At the foot of a magazine, an air cylinder pushes out the lowest of a stack of blocks. You are designing the nose on its rod.

Datum: the rod's axis, 10 mm above the magazine's floor. Blocks are 30 x 30 x 20 mm high, acetal or aluminium, and must not be scratched. The rod ends in an M6 thread that enters the nose by 12 mm. A sheet carrier that holds the stack up during the stroke is clamped against the nose's rear face by a nut.

The nose works through a window in the magazine's rear wall, which is 2 mm thick. The window is 24.5 mm wide, from 10.25 mm below the axis to 11.25 mm above. At rest its rear face is 26.5 mm behind the wall's inner face. It must then leave the stack free to drop, yet not have to find the window on its way out. On its way back it enters the window anew, as the stroke takes its rear face 23.5 mm past the wall's inner face. It is fitted from the front, through that window. Stroke 50 mm, 121 N at most, no lubrication. 50 a year.

Height is the tight dimension. The second block's underside is 20 mm above the floor, so a 19 mm high nose on the axis runs 0.5 mm above the floor and 0.5 mm below that block. The width is 23 mm, which leaves 0.75 mm a side in the window.

At 26 mm long, the nose rests 0.5 mm short of the wall's inner face. The stack can drop past it, and its tip is still in the window for the next stroke. On each return the whole nose has to go back in. The floor, 0.5 mm below, keeps it from turning by more than 3 degrees, which takes up 0.4 mm of the 0.75 mm a side, so it clears the window's edges.

Acetal slides dry on the blocks and doesn't mark them. Over the contact area of 23 x 19 mm, 121 N is under 0.3 MPa. The M6 thread is 14 mm deep for 12 mm of rod, so the rod doesn't bottom before the nut locks.

The long edges and the rear rim have 1 mm chamfers; the rear goes through the window first at assembly. The front face stays full and flat. It is milled from square bar.

CAD program (CadQuery, mm):

```python
"""Feed pusher. The origin is on the rod's axis, in the rear face; z, here called UP, runs forward along the rod, and y points up in the magazine."""

import math
import cadquery as cq

PITCH = {3: 0.5, 4: 0.7, 5: 0.8, 6: 1.0}
DRILL_POINT = 118
WORK_H = 20
ROD_D = 6
PUSHER_EDGE = 1
FEED_PUSHER_W, FEED_PUSHER_H = 23, WORK_H - 1
FEED_PUSHER_L = 26
ROD_THREAD = 12

width = FEED_PUSHER_W
height = FEED_PUSHER_H
length = FEED_PUSHER_L

r = (ROD_D - PITCH[ROD_D]) / 2
tap_depth = ROD_THREAD + 2
depth = ROD_THREAD + 4

thread = (
    cq.Workplane("XZ")
    .polyline([
        (0, -1),
        (ROD_D / 2, -1),
        (ROD_D / 2, tap_depth),
        (r, tap_depth),
        (r, depth),
        (0, depth + r / math.tan(math.radians(DRILL_POINT / 2))),
    ])
    .close()
    .revolve(360, (0, 0, 0), (0, 1, 0))
)

block = (
    cq.Workplane("XY")
    .box(width, height, length, centered=(True, True, False))
    .edges("|Z")
    .chamfer(PUSHER_EDGE)
    .faces("<Z")
    .edges()
    .chamfer(PUSHER_EDGE)
    .cut(thread)
)

result = block
```
